- The rotating body of a pan-and-tilt pipe camera: it joins the pan spindle to two side cheeks that carry the camera. 200 a year.
- Datum: its rear face, on the pan axis; distances run forward.
- Spindle: flange 42 mm across and 4 thick, to lie flush in the rear face; four M3 screws on a 33 mm circle; an 18 mm bore O-ring under it; wires through a 14 mm bore.
- Cheeks: bear 37.5 mm either side of the axis, from 6.2 forward, 66 mm high. Each has M3 screws at 25 and 43 and 3 mm dowels at 34, all 28.3 above and below the axis.
- Inside: a tilt motor, 16 mm across, lying crosswise at 34; a desiccant block 40 × 18 × 6; wires to the right cheek.
- Room: lamps outside 62.9 mm radius; the tilting camera sweeps back to 54.
- 0.7 bar inside, sewage outside. A 100 N knock, 167 forward.

Everything is referred to the pan axis, so the blank is turned from 6061-T6: 100 mm across and 53 long, 1 mm short of the camera's sweep. The spindle's seat is cut in the same holding and runs true.

Two flats, 75 mm apart, are then milled for the cheeks. They stop 6 mm from the back and leave a full round collar. On a 50 mm radius such a flat is 66 mm high, which matches the cheeks.

One room, 32 × 44 mm, goes right through from flat to flat. It takes the motor and the desiccant, and stays open on both sides while wires are drawn in. O-ring grooves surround it on each flat, inside the screws.

Between room and spindle 10 mm of metal remain for the M3 threads. The knock gives 100 × 0.167 = 16.7 N m, or about 270 N on the most loaded screw. The front edge has a 4 mm chamfer.

The model, in CadQuery:

```python
"""Barrel.

The y axis is the pan axis, and -y is forward; the rear face, the brief's datum, lies at y = -21.
+x is left, z is up.
"""

import cadquery as cq

BOTH = (1, -1)
PITCH = {3: 0.5}  # ISO 261
GROOVE = {1.5: (2.1, 1.15)}  # O-ring cord: width and depth of its groove
LEAD_IN = 0.5

BARREL_R, BARREL_Y, BARREL_CHAMFER, BARREL_FLAT_X, COLLAR_Y = 50, (-74, -21), 4, 37.5, -27
BARREL_ROOM, BARREL_SEAL = (-67, -35, -22, 22, 6.5), (-69.5, -32.5, -24.5, 24.5, 9)
SPINDLE_FLANGE, SPINDLE_RING = (42, 4), 18
SPINDLE_Y = BARREL_Y[1] - SPINDLE_FLANGE[1]
SPINDLE_BORE = 14
BARREL = [  # (r, y)
    (0, BARREL_Y[0]),
    (BARREL_R - BARREL_CHAMFER, BARREL_Y[0]),
    (BARREL_R, BARREL_Y[0] + BARREL_CHAMFER),
    (BARREL_R, BARREL_Y[1] - 1),
    (BARREL_R - 1, BARREL_Y[1]),
    (SPINDLE_FLANGE[0] / 2 + LEAD_IN, BARREL_Y[1]),
    (SPINDLE_FLANGE[0] / 2, BARREL_Y[1] - LEAD_IN),
    (SPINDLE_FLANGE[0] / 2, SPINDLE_Y),
    (SPINDLE_BORE / 2, SPINDLE_Y),
    (SPINDLE_BORE / 2, BARREL_ROOM[1] - 1),
    (0, BARREL_ROOM[1] - 5),
]
CHEEK_SCREWS = [(-46, 28.3), (-46, -28.3), (-64, 28.3), (-64, -28.3)]
CHEEK_DOWELS = [(-55, 28.3), (-55, -28.3)]


def rounded(u0, u1, v0, v1, radius, grow=0):
    """A rectangle with round corners, grown by an offset."""
    return (
        cq.Sketch()
        .push([((u0 + u1) / 2, (v0 + v1) / 2)])
        .rect(u1 - u0 + 2 * grow, v1 - v0 + 2 * grow)
        .reset()
        .vertices()
        .fillet(radius + grow)
    )


def tapped(d, depth):
    """Half section of a tapped hole and its pilot drill."""
    pilot, deep = d - PITCH[d], depth + 1.8 * PITCH[d]
    return [(0, 0), (d / 2, 0), (d / 2, -depth), (pilot / 2, -depth),
            (pilot / 2, -deep), (0, -deep - 0.3 * pilot)]


def reamed(d, depth, sink):
    """Half section of a reamed hole with a 90 degree lead-in, and its pilot drill."""
    pilot, deep = d - 0.2, depth + 0.7
    return [(0, 0), (sink / 2, 0), (d / 2, (d - sink) / 2), (d / 2, -depth),
            (pilot / 2, -depth), (pilot / 2, -deep), (0, -deep - 0.3 * pilot)]


def drills(spots, section):
    """Cutters at the points of a workplane that faces out of the metal."""
    cutter = cq.Workplane("XZ").polyline(section).close().revolve(360, (0, 0), (0, 1)).val()
    return spots.eachpoint(lambda loc: cutter.moved(loc), useLocalCoordinates=True)


barrel = cq.Workplane("XY").polyline(BARREL).close().revolve(360, (0, 0), (0, 1))
barrel = barrel.cut(
    cq.Workplane("YZ", origin=(-BARREL_R, 0, 0)).placeSketch(rounded(*BARREL_ROOM)).extrude(2 * BARREL_R)
)

width, depth = GROOVE[1.5]
for way in BOTH:
    cheek = cq.Plane(origin=(way * BARREL_FLAT_X, 0, 0), xDir=(0, 1, 0), normal=(way, 0, 0))

    # flats for the cheeks
    flat = (
        cq.Workplane(cheek)
        .center(COLLAR_Y - BARREL_R, 0)
        .rect(2 * BARREL_R, 2 * BARREL_R)
        .extrude(BARREL_R)
    )
    # An O-ring's groove, its middle on the outline
    inside = cq.Workplane(cheek).placeSketch(rounded(*BARREL_SEAL, grow=-width / 2)).extrude(-depth)
    groove = (
        cq.Workplane(cheek)
        .placeSketch(rounded(*BARREL_SEAL, grow=width / 2))
        .extrude(-depth)
        .cut(inside)
    )
    barrel = (
        barrel.cut(flat)
        .cut(groove)
        .cut(drills(cq.Workplane(cheek).pushPoints(CHEEK_SCREWS), tapped(3, 7.5)))
        .cut(drills(cq.Workplane(cheek).pushPoints(CHEEK_DOWELS), reamed(3, 5.5, sink=3.6)))
    )

spindle_groove = (
    cq.Workplane("XZ", origin=(0, SPINDLE_Y, 0))
    .circle((SPINDLE_RING + 1.5 + width) / 2)
    .circle((SPINDLE_RING + 1.5 - width) / 2)
    .extrude(depth)
)
spindle_screws = cq.Workplane("ZX", origin=(0, SPINDLE_Y, 0)).polarArray(33 / 2, 45, 360, 4)
barrel = barrel.cut(spindle_groove).cut(drills(spindle_screws, tapped(3, 7)))

result = barrel
```
